A camera head turns endlessly on a hollow fixed spindle. A slip ring hangs below; its rotor has to turn with the head, and the rotor's leads must reach the head untwisted.

Heights are from the spindle's lower end:
- The rotor's stub is 8 mm in diameter and ends at 9 mm. Two leads, 5 and 3 mm thick, leave it upward.
- The spindle's bore is 28 mm, narrowing to 25 mm, and ends at 98 mm. The part goes in from below.
- The turning head offers a 1 mm sheet at 107 to 108 mm, with a 12 mm square opening on the axis.
- The rotor may take torque only, as its small bearings stand no side load.
- Torque is just the ring's friction. Ten degrees of lag either way do no harm.
- 120 a year, in a dry, closed housing.

One tube can do both tasks: carry the torque outside and the leads inside. It changes from round to square, has a long bore and is lightly loaded, so I print it in PA12 and need no mould.

The bore is 8.4 mm. It takes the two leads side by side, 8 mm together, and slips over the stub with 0.2 mm all round for adhesive. The tube starts 1 mm above the spindle's end, which gives 8 mm of bond, and is 110 mm long. The adhesive's gap alone would let it lean by 0.4 mm over the bond, which is 5 mm at the sheet, about 100 mm higher. So a jig must hold its square within 0.2 mm of the rotor's axis until the adhesive has set.

Its top 10 mm are an 11 mm square. In the 12 mm opening it floats by 0.5 mm on each side, so misalignment puts no side load on the rotor. The price is about 7 degrees of lag each way. The square extends 3 mm above the sheet and 6 below, so height errors do not matter.

The round part is 10.8 mm, a 1.2 mm wall, and clears the spindle by 7 mm. Both bore ends are flared to spare the leads.

CAD program (build123d, mm):

```python
"""Slip ring tube. Bonded on the slip ring's rotor, which it turns from above the spindle; the leads rise inside it untwisted. The spindle's lower end is at z = 676."""

from build123d import *

SPINDLE_Z = (676, 774)
RING_STUB_D = 8
RING_TUBE_D, RING_TUBE_BORE, RING_TUBE_Z, RING_SQUARE_L = 11, RING_STUB_D + 0.4, (SPINDLE_Z[0] + 1, 787), 10
CUT = Mode.SUBTRACT
LOW = (Align.CENTER, Align.CENTER, Align.MIN)
MIDDLE = ((0, 0),)


def both(half):
    return -half, half


def brick(x, y, z, mode=Mode.ADD, radius=0, plane=Plane.XY):
    """A block between the given ends; radius rounds the edges that run along z."""
    extrude(outline([(x[0], y[0]), (x[1], y[0]), (x[1], y[1]), (x[0], y[1])], radius, plane.offset(min(z))), abs(z[1] - z[0]), dir=plane.z_dir, mode=mode)


def rod(d, z0, z1, at=MIDDLE, plane=Plane.XY, mode=Mode.ADD):
    with Locations(*[plane.location * Pos(x, y, min(z0, z1)) for x, y in at]):
        Cylinder(d / 2, abs(z1 - z0), align=LOW, mode=mode)


def bore(d, z0, z1, at=MIDDLE, plane=Plane.XY):
    rod(d, z0, z1, at, plane, CUT)


def cone(d0, d1, z0, z1, at=MIDDLE, plane=Plane.XY, mode=CUT):
    """A countersink, lead-in or taper, d0 across at z0 and d1 at z1."""
    (z0, d0), (z1, d1) = sorted([(z0, d0), (z1, d1)])
    with Locations(*[plane.location * Pos(x, y, z0) for x, y in at]):
        Cone(d0 / 2, d1 / 2, z1 - z0, align=LOW, mode=mode)


def outline(points, radius=0, plane=Plane.XY, inset=0):
    """A polygon with rounded corners; a third number on a point is that corner's own radius."""
    flat = [p[:2] for p in points]
    if sum(a[0] * b[1] - b[0] * a[1] for a, b in zip(flat, flat[1:] + flat[:1])) < 0:
        flat.reverse()
    with BuildSketch(plane) as s:
        Polygon(*flat, align=None)
        for r in sorted({p[2] if len(p) > 2 else radius for p in points} - {0}):
            fillet([s.vertices().sort_by_distance((*p[:2], 0))[0] for p in points if (p[2] if len(p) > 2 else radius) == r], r)
        if inset:
            offset(amount=-inset)
    return s.sketch


(low, high), half = RING_TUBE_Z, RING_TUBE_D / 2
with BuildPart() as p:
    brick(both(half), both(half), (high - RING_SQUARE_L, high), radius=1)
    chamfer(p.edges().group_by(Axis.Z)[-1], 0.5)
    rod(RING_TUBE_D - 0.2, low, high - RING_SQUARE_L)
    bore(RING_TUBE_BORE, low, high)
    for z, way in ((low, 1), (high, -1)):
        cone(RING_TUBE_BORE + 0.6, RING_TUBE_BORE, z, z + way * 0.3)

result = p.part
```
